Design the surround that frames the front door of a 4U rack case. Datum: x from centre, y 0 at its front edge, z up from the case's underside, mm.

The case walls are at x ±218 outside, and the rack ears' legs, 28 deep and 177 high, bear on your sides at x ±219. M4 ear screws pass through at y −22, z 16, 76, 101 and 161. The door, 434.6 wide with its top at z 167.5, hangs between your sides on two shoulder rivets at y −9, z 12. Their 3.3 mm tails are set from outside and must end flush, because the ears cover them.

The lid's top lies at z 175.5 and its front edge slides in under your top. Nothing may rise above z 177. The surround and the door are earthed through contact between your sides and the bare walls. Visible, black, 3,000 a year.

The gap between wall and ear is exactly 1 mm, which sets the sheet: 1.0 mm DC01. The piece is an upside-down U, 28 mm deep to match the ears' legs, with cheeks down both sides and a strip over the top. Its underside at z 176 clears the lid by 0.5 mm.

At the front the strip turns down 8 mm to z 169. That hides the lid's edge, stiffens the long span and leaves 1.5 mm above the door.

Ear screws clamp the cheeks through 4.5 mm holes, so the bezel needs no fasteners of its own. The pivot holes are countersunk from outside, 4.8 mm at 90°, so the rivets finish flush under the ears.

It is turret-punched with three brake bends, then powder-coated. The cheeks' inner faces are masked and lie bare on the walls for the earth path. The pivot holes are plugged for coating: a coat of 0.06 mm would narrow them from 3.4 to 3.28 mm, too tight for the 3.3 mm tails.

CAD program (CadQuery, mm):

```python
"""Bezel. The origin lies under the middle of the front edge."""

import cadquery as cq

T = 1.0                     # sheet; every bend has an inside radius of one thickness
BEND = 2 * T                # from a flange's outer face to the start of its bend
M4_CLEAR = 4.5
M3_SINK = (3.4, 4.8, 90)
SIDES = (-1, 1)
HALF = 218                  # half the width over the walls
TUB_L = 450
FRONT_Y = TUB_L - 7         # line of the ear screws
RACK_H = 177
MID = RACK_H / 2
DEPTH = 465
EAR_X = HALF + T
EAR_SCREWS = (-72.5, -12.5, 12.5, 72.5)     # they go into clinch nuts in the front frame
BEZEL_DEPTH, BEZEL_LIP = 28, 8
PIVOT_Y = DEPTH - 9
PIVOT_Z = 12

EAR_HOLES = [(FRONT_Y, MID + z) for z in EAR_SCREWS]

# Top and side walls
length = BEZEL_DEPTH - BEND
inside = (
    cq.Workplane("XY", origin=(0, -BEZEL_DEPTH, 0))
    .box(2 * HALF, length, RACK_H - T, centered=(True, False, False))
    .edges("|Y and >Z").fillet(T)
)
walls = (
    cq.Workplane("XY", origin=(0, -BEZEL_DEPTH, 0))
    .box(2 * EAR_X, length, RACK_H, centered=(True, False, False))
    .edges("|Y and >Z").fillet(BEND)
    .cut(inside)
)

# Lip, bent down from the top
width = 2 * (HALF - BEND - T)
inside = (
    cq.Workplane("XY", origin=(0, -BEND - T, RACK_H - BEZEL_LIP))
    .box(width, BEND, BEZEL_LIP - T, centered=(True, False, False))
    .edges(">Y and >Z").fillet(T)
)
lip = (
    cq.Workplane("XY", origin=(0, -BEND - T, RACK_H - BEZEL_LIP))
    .box(width, BEND + T, BEZEL_LIP, centered=(True, False, False))
    .edges(">Y and >Z").fillet(BEND)
    .cut(inside)
)

# Ear screw holes, through both walls
bezel = (
    walls.union(lip)
    .copyWorkplane(cq.Workplane("YZ", origin=(EAR_X, 0, 0)))
    .pushPoints([(y - DEPTH, z) for y, z in EAR_HOLES])
    .hole(M4_CLEAR)
)

# Pivot holes, countersunk from outside
for s in SIDES:
    outer_face = cq.Plane(origin=(s * EAR_X, PIVOT_Y - DEPTH, PIVOT_Z), xDir=(0, 1, 0), normal=(s, 0, 0))
    bezel = (
        bezel.copyWorkplane(cq.Workplane(outer_face))
        .pushPoints([(0, 0)])
        .cskHole(*M3_SINK, depth=T)
    )

result = bezel
```
